Air lines and cables must rise through the middle of an oil-filled indexing drive to its dial. This fixed part gives them a dry way. Heights are from the machine frame.
- At least 24 mm clear inside.
- Housing floor: 11 mm thick, with a 47 mm hole and a 78.5 mm machined seat on its upper side. Eight M5 screws on 63 mm come from below and reach 6.5 mm above the floor.
- Oil stands 55 mm high around the part.
- A rotating carrier with a 40 mm bore begins at 42 mm.
- Two lip seals for a 35 mm shaft turn round it, at 103 to 110 and at 141 to 148. They are pushed on from above.
- It is inserted from above, before the carrier.

The seals set the outside at 35 mm, and a 27 mm bore leaves a 4 mm wall. Since the seals turn and the tube stands still, the wear falls on two narrow bands. I make it from C45, induction harden that land and grind it. The top is tapered for the seal lips and ends at 151 mm, just above the upper seal.

At the bottom the joint lies under oil. A 78 mm flange sits on the floor, with a 47 mm spigot through it to centre the tube. The flange's rim is stepped back 1.5 mm for a 73 mm O-ring, outside the screw circle. The flange is 14 mm thick so that the M5 holes stay blind, with 3.4 mm of metal above the drilled depth; oil can't follow the threads. The bore's lower edge has a 1.5 mm chamfer where the lines enter.

CAD program (build123d, mm):

```python
"""Centre tube."""

from build123d import *

PITCH = {4: 0.7, 5: 0.8, 6: 1, 8: 1.25}  # ISO metric coarse threads
TAP_DRILL = {4: 3.3, 5: 4.2, 6: 5, 8: 6.8}
MOUTH = 0.3  # countersink of a tapped hole, a side
EDGE = 0.5  # chamfer on turned edges
SLIP = 0.04
LEAD_IN, LEAD_DROP = 2, 0.85  # taper where a seal or a press fit starts
GROOVE_DEPTH = 1.5
TUBE_SEAL = (35, 47, 7)
BASE_Y = -55
SPOT_Y = -44
M5_TAP = 9
TUBE_SPIGOT = 47
TUBE_BORE = 27
TUBE_MOUTH = 1.5
TUBE_PCD = 63
TUBE_D, TUBE_FLANGE, TUBE_FLANGE_T, TUBE_L = TUBE_SEAL[0], 78, 14, 151
FACE_RING = 73  # bore of the O-ring under the flange
RING_SCREWS = 8


def turned(*half_section):
    """A solid of revolution about z, from (radius, z) corners."""
    with BuildPart() as body:
        with BuildSketch(Plane.XZ):
            with BuildLine():
                Polyline(*half_section, close=True)
            make_face()
        revolve(axis=Axis.Z)
    return body.part


def circle_of(pcd, count=RING_SCREWS, start=None):
    """Evenly spaced places, straddling the axes unless a start angle is given."""
    start = 180 / count if start is None else start
    return [tuple(Vector(pcd / 2, 0).rotate(Axis.Z, start + 360 * k / count))[:2] for k in range(count)]


def facing(way, *points):
    """Locations on a face that looks this way."""
    return Locations(*[Plane(point, z_dir=way).location for point in points])


def drill_depth(size, thread):
    return thread + 2 * PITCH[size]


def tapped(size, depth, blind=True):
    """A tapped hole at each current location."""
    CounterSinkHole(size / 2, size / 2 + MOUTH, depth, 90)
    if blind:
        Hole(TAP_DRILL[size] / 2, drill_depth(size, depth))


bore, spigot, flange, r, seat = TUBE_BORE / 2, (TUBE_SPIGOT - SLIP) / 2, TUBE_FLANGE / 2, TUBE_D / 2, SPOT_Y - BASE_Y
with BuildPart() as tube:
    add(turned((bore, TUBE_MOUTH), (bore + TUBE_MOUTH, 0), (spigot - EDGE, 0), (spigot, EDGE), (spigot, seat), (FACE_RING / 2, seat),
               (FACE_RING / 2, seat + GROOVE_DEPTH), (flange, seat + GROOVE_DEPTH), (flange, seat + TUBE_FLANGE_T),
               (r, seat + TUBE_FLANGE_T), (r, TUBE_L - LEAD_IN), (r - LEAD_DROP, TUBE_L), (bore + EDGE, TUBE_L), (bore, TUBE_L - EDGE)))
    with facing((0, 0, -1), *[(x, y, seat) for x, y in circle_of(TUBE_PCD)]):
        tapped(5, M5_TAP)

result = tube.part
```
